Where a servo's flat lead leaves the case, the opening must be closed against splashes and the lead protected from pulls and sharp bends. Sizes are in mm from the lead's axis, which runs straight out through the wall.

- Lead: three round cores, 1.3 across, side by side and touching.
- Wall: 1.6 thick, with a notch 5.6 wide and 3.0 high centred on the lead. The notch is open below, where a cover closes it at 1.5 under the axis.
- The notch also interrupts a lip, 0.55 thick, along the wall's inner face. This lip backs the cover's O-ring, which needs an unbroken support. The cover has a step there, 2.6 below the axis.
- Inside, 1.5 is free behind the wall, down to a circuit board 1.5 under the axis; outside, 6.
- Greasy inside, wet outside.
- 5,000 a year.

Rubber can fill the notch, grip the cores and bend with them, and NBR stands the grease. The part is compression moulded, parted through the lead's axis, with a side core for the passage.

Its neck is 5.9 x 3.3 mm, 0.3 mm larger than the notch each way. The passage has three round holes of 1.15 mm, joined by slits only 0.5 mm high, so the rubber reaches into the valleys between the cores. Closing the cover squeezes the rubber round the lead by about a fifth.

A tongue 0.55 mm thick continues the missing lip down to the cover's step, with 0.15 mm of squeeze, so the O-ring has support all the way round.

A flange inside, 6.8 x 3.6 x 1 mm, stops the grommet from being pulled out. The nose outside is 5 mm long and tapers from 7 x 3.6 to 5.8 x 2.6 mm, so the lead bends gradually.

The model, in build123d:

```python
"""Grommet."""

from build123d import *

LENGTH = 40.5
LOW_SEAM = 4.5
LEAD_IN = 0.3
RIM_Y = 19.25
LIP_T = 0.6
LIP_PLAY = 0.05
TRAY_STEP = 3.4
LEAD_Z, CORE_D = 6, 1.3
NOSE_L, NOSE_ROOT, NOSE_TIP, NOSE_R = 5, (7, 3.6), (5.8, 2.6), 0.5
NOTCH_W, NOTCH_H = 5.6, 3
FLANGE_W, FLANGE_H, FLANGE_T = 6.8, 3.6, 1
NECK_SQUEEZE, CORE_SQUEEZE, WEB_T = 0.3, 0.15, 0.5  # together they squeeze the rubber round the lead by 21%
WALL_Y = RIM_Y - LIP_T  # inner face of the end wall, behind the grommet


def level(z):
    return Plane.XY.offset(z)


def grommet_body():
    """The grommet without its passage: nose, neck, tongue and inner flange; the lead's axis is y, from the outer face of the wall."""
    wall = LENGTH / 2 - WALL_Y
    with BuildPart() as grommet:
        for size, y in ((NOSE_ROOT, 0), (NOSE_TIP, NOSE_L)):
            with BuildSketch(Plane.XZ.offset(-y)):
                RectangleRounded(*size, NOSE_R)
        loft()
        Box(NOTCH_W + NECK_SQUEEZE, wall, NOTCH_H + NECK_SQUEEZE, align=(Align.CENTER, Align.MAX, Align.CENTER))
        # The tongue is the seal's inner wall in the gap of the lip, and stands on the bottom cover's step
        with Locations((0, -wall, TRAY_STEP - NECK_SQUEEZE / 2 - LEAD_Z)):
            Box(NOTCH_W + NECK_SQUEEZE, LIP_T - LIP_PLAY, LEAD_Z - TRAY_STEP, align=(Align.CENTER, Align.MIN, Align.MIN))
        with BuildSketch(level(LOW_SEAM - LEAD_Z)) as flange:
            with Locations((0, -wall)):
                Rectangle(FLANGE_W, FLANGE_T, align=(Align.CENTER, Align.MAX))
            chamfer(flange.vertices().group_by(Axis.Y)[-1], LEAD_IN)
        extrude(amount=FLANGE_H)
    return grommet.part


def ribbon_outline():
    """The passage follows the three cores into the valleys between them."""
    with BuildSketch(Plane.XZ) as sketch:
        with GridLocations(CORE_D, 0, 3, 1):
            Circle((CORE_D - CORE_SQUEEZE) / 2)
        Rectangle(2 * CORE_D, WEB_T)
    return sketch.sketch


with BuildPart() as grommet:
    add(grommet_body())
    extrude(ribbon_outline(), 2 * NOSE_L, both=True, mode=Mode.SUBTRACT)

result = grommet.part
```
